At the tail of a quadcopter, a post on each side holds up the roof and also carries the tilting battery socket. This is the left one. Datum: the post's screw axis on the deck; x outboard, y rearward, z up; sizes in mm.

- Deck and roof are 23 apart. M3 × 6 screws come through both, each 2 thick, on the datum axis.
- The socket's bracket lies flat against the post at x = 3. It is clamped by M2 screws into the post at (y 4.7, z 13.5) and (y 4.7, z 5.5).
- The bracket's head reaches inboard over the post. At full forward tilt its lower corner comes to y 6.2, z 21.
- Battery leads pass inboard of x = −4.
- Pulling the plug puts 25 N and 0.15 N m on each post.

The yearly need is 800 left-hand posts.

Four small threads in two directions, two of them used whenever the socket is reset, call for metal. The post is milled from aluminium 6061-T6 plate.

It has a round lug at each end, 6 mm across and 4 mm thick, joined by an upright web. The M3 threads go 5 mm deep, which takes the 4 mm of screw that passes each plate. The lugs reach only 3 mm inboard, so the leads stay free.

The web is 3 mm thick, flush with the outer face that the bracket lies on, and runs from 2.2 to 7.8 mm behind the axis. Both M2 threads go through it, with at least 1.5 mm of metal beside them. Bending there is about (25 N × 4.7 mm + 150 N mm) / 15 mm³ = 18 MPa.

From z = 15.5 up, the rear edge slopes forward to 3.8 mm behind the axis. An upright edge would meet the bracket's head at full forward tilt.

The model, in CadQuery:

```python
"""Left post."""

import math

import cadquery as cq

FOOT_T = 8
ARM_T = 6
CLAMP_T = 2
STANDOFF_H = 23
Z_ARM = FOOT_T
Z_CLAMP = Z_ARM + ARM_T
Z_DECK = Z_CLAMP + CLAMP_T
M3 = 3
M2 = 2
POST_AT = (9.5, 70.5)
POST_R = 3
POST_LUG = 4
POST_THREAD = POST_LUG + 1  # through the lug and the radius behind it
POST_WEB = 3
POST_FRONT = 2.2  # front edge of the web
POST_REAR = 7.8
POST_WEB_X = POST_R - POST_WEB
POST_OUTLINE = [(-POST_R, 0, 0), (4.8, 0, 0), (POST_REAR, 3, 2), (POST_REAR, 15.5, 4), (3.8, STANDOFF_H, 0), (-POST_R, STANDOFF_H, 0)]
PIVOT_AT = (75.2, 29.5)
TAIL_SLOT_R = 8


def outline(corners):
    """A side profile with rounded corners, extruded to both sides."""
    body = cq.Workplane("YZ").polyline([c[:2] for c in corners]).close().extrude(2 * POST_R, both=True)
    for y, z, radius in corners:
        if radius:
            body = body.edges("|X").edges(cq.selectors.NearestToPointSelector((0, y, z))).fillet(radius)
    return body


TAIL_SCREWS = [PIVOT_AT, (PIVOT_AT[0], PIVOT_AT[1] - TAIL_SLOT_R)]
POST_WEB_HOLES = [(y - POST_AT[1], z - Z_DECK) for y, z in TAIL_SCREWS]


def post_side():
    """From the side: a web with a lug at each end."""
    window = (
        cq.Workplane("XY")
        .box(6 * POST_R, 4 * POST_R, STANDOFF_H - 2 * POST_LUG)
        .edges("|X")
        .fillet(1.6)
        .translate((0, POST_FRONT - 2 * POST_R, STANDOFF_H / 2))
    )
    return outline(POST_OUTLINE).cut(window)


def post_plan():
    """From above: the round lug, and the web behind it."""
    mid = -POST_R * math.sqrt(0.5)
    return (
        cq.Workplane("XY")
        .moveTo(POST_WEB_X, POST_R)
        .threePointArc((mid, mid), (POST_R, 0))
        .lineTo(POST_R, POST_REAR)
        .lineTo(POST_WEB_X, POST_REAR)
        .close()
        .extrude(STANDOFF_H)
    )


web_holes = cq.Workplane("YZ").pushPoints(POST_WEB_HOLES).circle(M2 / 2).extrude(2 * POST_R, both=True)
web_side = (
    cq.Workplane("XY")
    .box(2 * POST_R, 2 * POST_REAR, STANDOFF_H - 2 * POST_LUG)
    .translate((POST_WEB_X - POST_R, 0, STANDOFF_H / 2))
)

post = post_side().cut(web_holes).intersect(post_plan()).cut(web_side)
post = post.faces(">Z").workplane(origin=(0, 0, STANDOFF_H)).hole(M3, POST_THREAD)
post = post.faces("<Z").workplane(origin=(0, 0, 0)).hole(M3, POST_THREAD)

result = post
```
